This plate closes the bottom of a robot demo cabinet and passes the cell's 300 kg to the ground. Measure from its middle, x along the long side.

- Above: a frame of 40 mm square steel tube, 1,206 x 796 mm outside, whose bottom tubes run along all four edges. The cabinet's walls lie against the frame's outside.
- Below: four swivel castors at x ±340, y ±310, each with an 80 mm square plate and M8 screws on a 60 mm square. The wheel trails by 35 mm.
- Four M16 levelling feet at x ±540, y ±335. Each turns in a weld nut, 24 mm across flats, that is welded to the plate's underside and carries the load. Their threads rise through the plate, and a lock nut on top secures each.
- Two 20 mm pillars for a scanner shelf meet the underside at (589, -384) and (502, -384).

On an uneven floor half the weight can rest on one castor. Indoor use. We need 2,000 a year.

The worst load is half the cell on one castor: 1,472 N. With the wheel swivelled inward it acts 48 + 35 = 83 mm from the edge tube's inner face. If only the castor's 80 mm of width carries it, 10 mm of plate sees 1,472 × 83 / (80 × 10² / 6) = 92 MPa. Mild steel S235 takes that, and it welds to the frame.

The 10 mm also gives the sixteen castor screws their M8 threads in the plate itself, so no nuts are needed inside the cabinet. The feet pass through 18 mm holes, which leave 1 mm round their threads.

The outline is the frame's, 1,206 x 796 mm, so the walls lie flat against both. Laser cutting makes the outline and the feet's holes in one setting, and the castor threads follow in a jig. At 75 kg the plate is heavy, but low down, where weight steadies the cell.

The model, in CadQuery:

```python
"""Floor plate."""

import cadquery as cq

CABINET_W = 1210
CABINET_D = 800
SHEET_T = 2
FRAME_W, FRAME_D = CABINET_W - 2 * SHEET_T, CABINET_D - 2 * SHEET_T
FLOOR_T = 10
FOOT_X = 540
FOOT_Y = 335
FOOT_HOLE = 18
CASTOR_X = 340
CASTOR_Y = 310
CASTOR_HOLES = 60


def grid(x, y):
    return [(i * x / 2, k * y / 2) for i in (-1, 1) for k in (-1, 1)]


CASTOR_BOLTS = [(x + u, y + v) for x, y in grid(2 * CASTOR_X, 2 * CASTOR_Y) for u, v in grid(CASTOR_HOLES, CASTOR_HOLES)]
FEET = grid(2 * FOOT_X, 2 * FOOT_Y)


def plate(width, height, thickness, *holes):
    """A flat rectangle about its middle; holes are pairs of a diameter and its points."""
    piece = cq.Workplane("XY").rect(width, height).extrude(thickness)
    for d, points in holes:
        piece = piece.cut(cq.Workplane("XY").pushPoints(points).circle(d / 2).extrude(thickness))
    return piece


result = plate(FRAME_W, FRAME_D, FLOOR_T, (8, CASTOR_BOLTS), (FOOT_HOLE, FEET))
```
